In a breaker's drive a steel link joins two forks, one on a crank and one on a lifting rod. Both joints use the same pin, and there are three such links: 3,600 pins a year.

Each fork is 24 mm wide outside with a 13 mm gap. The link in it is 12 mm thick. All holes are reamed to 10 mm. The link swings in the fork each time the breaker works and carries 2 kN when it is closed, with shocks on top.

One pin has to be put in from the side through a 16 mm hole in a steel plate, with everything else already in place. It must come out again for service. The drive sits in a dry, closed box.

Service and the blind approach ask for a pin that goes in from one side and is held by something small. It has a head at one end and a groove for a retaining clip at the other.

The shank is 9.95 mm, a running fit in the 10 mm holes. Taking the load at the middle of each ear, 2 kN bends it with about 6.3 N m, or 65 MPa. In 42CrMo4 that leaves a wide margin for the shocks of switching.

The head is 14 mm across and 2 mm thick, so it passes the 16 mm hole. The clip's groove starts 24.5 mm from the head, which gives the 24 mm fork half a millimetre of end play. Another 3 mm of shank beyond that point back up the clip, and a 0.8 mm chamfer finds the holes.

It is turned and grooved complete on the bar, and blackened, which doesn't alter the fit.

The model, in FreeCAD:

```python
"""Link pin."""

import FreeCAD as App
import Part
from FreeCAD import Vector

RUN = 0.05  # a running fit's clearance, off the shaft
END_PLAY = 0.5
CLIPS = {8: (6, 12, 0.7), 10: (7, 14, 0.9), 12: (9, 18.5, 1.1)}  # DIN 6799 by shaft: groove, outside, thickness
FORK_W = 24


def ring(bore, outside, z0, z1):
    base = Vector(0, 0, z0)
    return Part.makeCylinder(outside / 2, z1 - z0, base).cut(Part.makeCylinder(bore / 2, z1 - z0, base))


def bar(d, z0, z1, edge=0.5):
    """A round bar, chamfered at both ends."""
    rod = Part.makeCylinder(d / 2, z1 - z0, Vector(0, 0, z0))
    return rod.makeChamfer(edge, [e for e in rod.Edges if isinstance(e.Curve, Part.Circle)])


def groove(shaft, z):
    """The groove for a DIN 6799 clip that stands on z."""
    return ring(CLIPS[shaft][0], shaft + 1, z, z + CLIPS[shaft][2] + 0.05)


d = 10
grip = FORK_W + END_PLAY
play = RUN

pin = bar(d - play, -1, grip + 3, 0.8)
pin = pin.fuse(bar(d + 4, -2, 0, 0.3))
pin = pin.cut(groove(d, grip)).removeSplitter()

result = pin
Part.show(result)
```
